This floor track guides the rear of a 1,030 kg carriage in a drone dock, and carries the rack that drives it. Measure along from the front end, up from the steel floor, and across from the middle of the roller's tread.

- Two rollers, 87 mm diameter and 35 mm wide, run in it with at most 1.5 mm of vertical play. Their studs come from the right.
- Each presses down with up to 2 kN and may pull up with 0.7 kN.
- The rack is 20 mm wide, seated 100 mm up and centred 15.5 mm to the left. It has nine M6 screws, the first at 56.5 mm, then every 527.8 mm. Thrust is 3.8 kN at most.
- A front stop bears on the left side with two M6 screws, 16.5 mm along, 21.5 and 77.5 mm up.
- An M12 x 1 switch looks at the roller from the left, 4,260 mm along and 49.5 mm up.
- A rear stop plate stands at 4,454 mm.
- 30 a year.

The roller must be held from below and above but reached from the right, which is a channel on its side. At 100 x 50 mm with 6 mm walls it leaves 88 mm inside, so the 87 mm roller has 1 mm of play. No stock section will do: hot-rolled 100 x 50 x 6 has tapered flanges of 8.5 mm, which leave about 83 mm, and a cold-formed one is rounded over about the first 12 mm from its back, while the rack's seat starts at 4 mm. Its top flange lies at the rack's height, so the rack needs no packing.

It is S235, with square corners: an 88 mm web between two 50 mm flanges, all of 6 mm strip, laser-welded from the back through the full wall. It is sawn to 4,454 mm and welded to the floor. The lower flange lies on the floor and does not bend. The upper one takes the 0.7 kN pull 23.5 mm from the web. Spread over 50 mm, that is about 55 MPa.

All threads are cut straight into the 6 mm wall: nine M6 in the top flange, two M6 and the M12 x 1 in the web. The rack's thrust is 3.8 / 9 = 0.42 kN a screw, which clamping friction carries.

The model, in CadQuery:

```python
"""Rack track."""

import math
import cadquery as cq

FLOOR = 150
TRAVEL_OUT, TRAVEL_IN = 450, 3050
RUNNER = (100, 50, 4)
RUNNER_Y = (-1600, 1560)
TRACK, TRACK_X, TRACK_START = (100, 50, 6), -118, 190  # channel; its back, from the middle of the carriage's runner, which lies 88.5 right of the tread's middle
BUFFER = (40, 30)
TRACK_END = RUNNER_Y[1] + RUNNER[2] + TRAVEL_IN + BUFFER[1]
ROLLER_D = 87
ROLLER_Y = (700, 1400)
ROLLER_Z = FLOOR + TRACK[2] + ROLLER_D / 2
FRONT_BUFFER_Y = ROLLER_Y[0] - TRAVEL_OUT - ROLLER_D / 2 - BUFFER[1]  # its seat
FRONT_STOP_BOLTS = (30, 56)
RACK_X = -104
RACK_START = TRACK_START
RACK_TEETH = 460
MODULE = 3
RACK_SCREW_Y = [RACK_START + math.pi * MODULE * tooth for tooth in range(6, RACK_TEETH, 56)]

FRONT_STOP_HOLES = [(FRONT_STOP_BOLTS[0], z) for z in (-FRONT_STOP_BOLTS[1] / 2, FRONT_STOP_BOLTS[1] / 2)]
rack = True

h, w, t = TRACK
length = TRACK_END - TRACK_START

# along x from the front end; y points up from mid-height, 50 above the floor, and z points right from the channel's back, 29.5 left of the tread's middle
channel = (
    cq.Workplane("YZ")
    .polyline([
        (-h / 2, 0), (h / 2, 0), (h / 2, w), (h / 2 - t, w),
        (h / 2 - t, t), (t - h / 2, t), (t - h / 2, w), (-h / 2, w),
    ])
    .close()
    .extrude(length)
)
channel = channel.cut(
    cq.Workplane("XY")
    .pushPoints([(FRONT_BUFFER_Y + y - TRACK_START, ROLLER_Z + z - FLOOR - h / 2) for y, z in FRONT_STOP_HOLES])
    .circle(6 / 2)
    .extrude(t)
)
if rack:
    # M12 x 1 for the home switch, which sees the rear roller's side
    channel = channel.cut(
        cq.Workplane("XY")
        .center(ROLLER_Y[1] + TRAVEL_IN - TRACK_START, ROLLER_Z - FLOOR - h / 2)
        .circle(12 / 2)
        .extrude(t)
    )
    channel = channel.cut(
        cq.Workplane("XZ", origin=(0, h / 2, 0))
        .pushPoints([(y - TRACK_START, RACK_X - TRACK_X) for y in RACK_SCREW_Y])
        .circle(6 / 2)
        .extrude(t)
    )

result = channel
```
